The sheet skirts of a low transfer cart hang from its frame and need a firm hold near their lower corners, where people kick and shove them with up to 300 N. Taking heights from the floor, the frame's underside is at 442 mm, the skirt's M8 screw at 102 mm and the skirt's lower edge at 70 mm; an 8 mm thick horizontal rail with its underside at 115 mm ties the post to its neighbours. The post stands directly behind the skirt, and on the long sides a crank opening has its edge 29 mm from the screw's vertical line. Yearly need: 480.

A flat strip is enough here: it hangs from the frame and offers one thread. It is laser cut from 10 mm S235 plate, 40 mm wide and 367 mm long.

The shove acts 340 mm below the frame. Without any help from the rail, the stress at the top is 300 × 340/(40 × 10²/6) = 153 MPa, below the 235 MPa yield. The 10 mm thickness also gives the M8 screw its thread without a nut, which nobody could reach behind a closed skirt.

At 40 mm wide, the post stays 9 mm clear of the crank opening. Its lower end is 75 mm above the floor, 5 mm higher than the skirt's edge, so it stays hidden.

The threaded hole lies 27 mm above that end. It is drilled after the post has been welded in, so that welding distortion doesn't shift it away from the skirt's hole.

The part in CadQuery (millimetres):

```python
"""Skirt post, drawn lying flat: Y runs up the post from its lower end, which is 75 mm above the floor."""

import cadquery as cq

HEIGHT = 550
DECK_T = 8
SKIRT_LOW = 70
SCREW_LOW = 102
BEAM_H = 100
FRAME_TOP = HEIGHT - DECK_T
FRAME_LOW = FRAME_TOP - BEAM_H
TAB_T = 10
POST_W = 40
POST_LOW = SKIRT_LOW + 5

POST_TAPS = [(0, SCREW_LOW - POST_LOW)]

result = (
    cq.Workplane("XY")
    .box(POST_W, FRAME_LOW - POST_LOW, TAB_T, centered=(True, False, False))
    .pushPoints(POST_TAPS)
    .circle(8 / 2)
    .cutThruAll()
)
```
